An operator console hangs on the front of an 80 mm wide machine post. Its back is already fixed higher up; this piece supports it from below, so that its weight and the pressing of hands don't all hang on the upper screws.

Take the post's face and the console's underside as datums. The console's rear is 6 mm in front of the post's face, and its underside is flat and level across the whole width of the post. The post has two upright slots, 20 mm either side of its centre line, in which M8 nuts can be fixed at any height.

Design for 180 N downward, 40 mm in front of the post. Hands come near it, and it is in full view. One to a machine, so 60 in a year.

A shelf against an upright face is an angle, and one bend makes it. I laser-cut 3 mm DC01 and fold it at 90 degrees with a 3 mm inside radius.

The piece is 80 mm wide, flush with the post. The shelf reaches 60 mm forward, so the load at 40 mm lies well on it. The upright leg hangs 50 mm down from the shelf's top.

Two 9 mm holes, 20 mm either side of the middle and 34 mm below the top, meet the post's slots. The bracket can be pushed up against the console before its M8 screws are tightened.

The weakest section is across those holes, where 62 mm of width is left: 180 N × 40 mm / (62 × 3² / 6) = 77 MPa, about half of what DC01 bears before it yields. Tumbling takes off the sharp edges, and powder coating matches it to the console.

The model, in CadQuery:

```python
"""Console bracket. On the post's face, with its shelf at y = 0 under the console."""

import cadquery as cq

CELL = 40
SHELF, SHELF_T, SHELF_SCREW = (80, 60, 50), 3, 34

w, reach, drop = SHELF
piece = (
    cq.Workplane("YZ")
    .moveTo(-drop, 0)
    .lineTo(-2 * SHELF_T, 0)
    .tangentArcPoint((0, 2 * SHELF_T), relative=False)
    .lineTo(0, reach)
    .lineTo(-SHELF_T, reach)
    .lineTo(-SHELF_T, 2 * SHELF_T)
    .tangentArcPoint((-2 * SHELF_T, SHELF_T), relative=False)
    .lineTo(-drop, SHELF_T)
    .close()
    .extrude(w / 2, both=True)
)
piece = (
    piece.copyWorkplane(cq.Workplane("XY", origin=(0, -SHELF_SCREW, SHELF_T)))
    .rarray(CELL, 1, 2, 1)
    .hole(9)
)

result = piece
```
